- 200 a year. Upper floor of a robot's base, carrying its column and electronics. Datum: centre, y to the rear, mm.
- Pillars below, M6 screws from above: (±148,−58), (±148,38), (±148,112).
- Column posts above, M8 screws from below: (±95,±55). A sideways shove on the robot's head pulls or presses each with 0.52 kN.
- M4 screws: driver (±75,−173), (±75,−103); lidar (±68,−218); sensors (±97,−207), (±109,−207); cover (±60,−160), (±228,−50); switch panel (±16,220).
- M3 board standoffs: (±80,85), (±80,185), (±70,30), (−8,55), (−8,91), (52,108), (1,163).
- Fans, 60 square, at (±122,168), M4 at (97,143), (147,193), (−147,143), (−97,193). They move air through the floor; fingers must stay out.
- Cable grommets, 30 mm, for 6.4 plate: (±45,0), (±185,−55), (±45,210).
- Skirt inside radius 257.6; the switch panel's sheet passes at y 238.

The posts set the strength. Two of them pull with 1.04 kN at x 95, and the pillars hold at x 148. The pillars' share is 1,040 × 190 / 296 = 668 N, and over 53 mm that bends the plate with 35 N m. Counting only a strip 180 mm wide, 6.35 mm plate sees 35,400 / 1,210 = 29 MPa.

Steel of that thickness also gives the M4 screws at least seven turns of thread, so the units need no nuts underneath, and it fits the grommets. It is laser-cut, drilled and tapped in a jig, then powder-coated with the threads plugged.

The radius of 256 leaves 1.6 mm to the skirt. The straight rear edge at y 232 leaves 6 mm to the switch panel. Under each fan are four slots 8 mm wide, too narrow for a finger. The outer two are shorter, to follow the fan's round bore.

The model, in build123d:

```python
"""Deck."""

from build123d import *

CLEAR = {3: 3.4, 4: 4.5, 5: 5.5, 6: 6.6, 8: 9}  # clearance holes, ISO 273 medium
AXLE_Y = -10  # under the centre of mass
ROD_X = 148
ROD_Y = 48
SPACER_X = 148
SPACER_Y = 112
DECK_R, DECK_T, DECK_REAR = 256, 6.35, 232
GROMMET_D = 30
MID_WAY, SIDE_WAY, REAR_WAY = (45, 0), (185, -55), (45, 210)  # cable ways through the deck, each on both sides
EDGE_AT = (88, -228)
EDGE_SCREWS = [(9, 21), (21, 21)]
COVER_SCREWS = [(60, -160), (228, -50)]
BREAKER_SCREW = (16, 220)
POST_X = 95
POST_Y = 55
DRIVER_AT = (0, -138)
DRIVER_SCREWS = (150, 70)
LIDAR_AT = (0, -218)
LIDAR_SCREW_X = 68
FAN_AT = (122, 168)
FAN_PITCH = 50
GRILLE_W, GRILLE_PITCH, GRILLE_LS = 8, 14.5, (36, 54, 54, 36)  # slots under each fan, too narrow for a finger
POWER_AT = (0, 135)
POWER_SCREWS = [(-80, -50), (80, -50), (-80, 50), (80, 50), (-8, -44), (1, 28), (52, -27), (-70, -105), (70, -105), (-8, -80)]


def both(x, *rest):
    return [(-x, *rest), (x, *rest)]


def four(x, y):
    return [(-x, -y), (x, -y), (-x, y), (x, y)]


def half(size):
    return size[0] / 2, size[1] / 2


WAYS = [p for way in (MID_WAY, SIDE_WAY, REAR_WAY) for p in both(*way)]
RODS = [(way * ROD_X, AXLE_Y + y) for way in (1, -1) for y in (-ROD_Y, ROD_Y)]
PILLARS = RODS + both(SPACER_X, SPACER_Y)
EDGE_HOLES = [(way * (EDGE_AT[0] + x), EDGE_AT[1] + y) for way in (1, -1) for x, y in EDGE_SCREWS]
FAN_SCREWS = [(x + k * FAN_PITCH / 2, y + k * FAN_PITCH / 2) for x, y in both(*FAN_AT) for k in (-1, 1)]

around = lambda centre, points: [(centre[0] + x, centre[1] + y) for x, y in points]
with BuildPart() as deck:
    with BuildSketch():
        Circle(DECK_R)
        with Locations((0, DECK_REAR)):
            Rectangle(2 * DECK_R, DECK_R, align=(Align.CENTER, Align.MIN), mode=Mode.SUBTRACT)  # room behind the hatch
        for k, length in enumerate(GRILLE_LS):
            with Locations(*both(FAN_AT[0] + (k - (len(GRILLE_LS) - 1) / 2) * GRILLE_PITCH, FAN_AT[1])):
                SlotOverall(length, GRILLE_W, rotation=90, mode=Mode.SUBTRACT)
    extrude(amount=DECK_T)
    tapped = [*around(DRIVER_AT, four(*half(DRIVER_SCREWS))), *around(LIDAR_AT, both(LIDAR_SCREW_X, 0)), *FAN_SCREWS, *EDGE_HOLES, *both(*BREAKER_SCREW), *(p for at in COVER_SCREWS for p in both(*at))]
    for d, points in ((CLEAR[6], PILLARS), (CLEAR[8], four(POST_X, POST_Y)), (GROMMET_D, WAYS), (4, tapped), (3, around(POWER_AT, POWER_SCREWS))):
        with Locations(*points):
            Hole(d / 2)

result = deck.part
```
